This plate closes the underside of a pressurised air chamber and delivers air to each well of a 96-well plate clamped beneath it.

Datum: the centre of the plate, x along its length.

- Wells: 12 x 8 at 9 mm pitch, centred.
- Chamber above: 144 x 100 mm outside, with a 106 x 68 mm cavity. A rubber seal lies on a track of 114 x 76 mm and needs a flat face.
- Chamber holes: six of 4.5 mm, at x = 0 and ±66, y = ±44, leading to M4 threads in a lid above.
- One restrictor tube per well, 1.6 mm outside, 0.2 mm bore and 6 mm long. Air pushes it down onto its seat; a thin retaining compound, run in round its standing end, seals it.
- Gasket below: 122 x 78 mm, stuck on, with 3 mm holes at the wells.
- Nothing may stand out below beside the gasket.
- Loads: 4.15 bar in the chamber, 2,590 N of clamping.
- 40 a year.

The hole through each well position sets the thickness. From above, a 1.65 mm seat 4 mm deep takes the restrictor with 0.05 mm for the compound, and leaves 2 mm of tube standing so that the compound can be run in round it. From below, a 3 mm outlet 4 mm deep meets the gasket's hole. Between them 2 mm remains, pierced at 1 mm, which forms the shoulder the tube rests on. That adds up to 10 mm, and the small drill cuts only a short hole 96 times.

The outline copies the chamber, 144 x 100 mm. Six M4 countersunk holes from below keep the screw heads flush beside the gasket. Air on the area inside the seal pushes with about 3.4 kN, under 600 N a screw, even before the clamped gasket supports the plate.

I mill it from 6061 in two set-ups, one for each face, and anodise it black. Both faces stay plain, for the seal and for the adhesive.

The model, in FreeCAD:

```python
"""Nozzle plate."""

import FreeCAD as App
import Part
from FreeCAD import Vector

UP = Vector(0, 0, 1)
DOWN = Vector(0, 0, -1)
CLEAR = {2.5: 2.9, 3: 3.4, 4: 4.5, 6: 6.6, 8: 9, 10: 10.2, 14: 14.2, 16: 16.3}
WELL = 9
HEAD_L = 144
HEAD_W = 100
NOZZLE_T = 10
HEAD_SCREWS = [(x, y) for x in (-66, 0, 66) for y in (-44, 44)]
RESTRICTOR_SEAT = (1.65, 4)


def on(points, z):
    return [Vector(x, y, z) for x, y in points]


def drill(shape, places, way, d, depth):
    """Holes sunk into the face that looks along way."""
    return shape.cut([Part.makeCylinder(d / 2, depth, p, -way) for p in places])


def countersink(shape, places, way, m, depth):
    shape = drill(shape, places, way, CLEAR[m], depth)
    return shape.cut([Part.makeCone(1.12 * m, m / 2, 0.62 * m, p, -way) for p in places])


def chamfered(length, width, height, corner):
    x, y = length / 2, width / 2
    points = [
        Vector(x, y - corner, 0),
        Vector(x - corner, y, 0),
        Vector(-x + corner, y, 0),
        Vector(-x, y - corner, 0),
        Vector(-x, -y + corner, 0),
        Vector(-x + corner, -y, 0),
        Vector(x - corner, -y, 0),
        Vector(x, -y + corner, 0),
    ]
    return Part.Face(Part.makePolygon(points + points[:1])).extrude(Vector(0, 0, height))


WELLS = [(WELL * (column - 5.5), WELL * (row - 3.5)) for column in range(12) for row in range(8)]

plate = chamfered(HEAD_L, HEAD_W, NOZZLE_T, 3)
plate = drill(plate, on(WELLS, NOZZLE_T), UP, *RESTRICTOR_SEAT)
plate = drill(plate, on(WELLS, NOZZLE_T), UP, 1, NOZZLE_T)
plate = drill(plate, on(WELLS, 0), DOWN, 3, 4)
plate = countersink(plate, on(HEAD_SCREWS, 0), DOWN, 4, NOZZLE_T)

result = plate
Part.show(result)
```
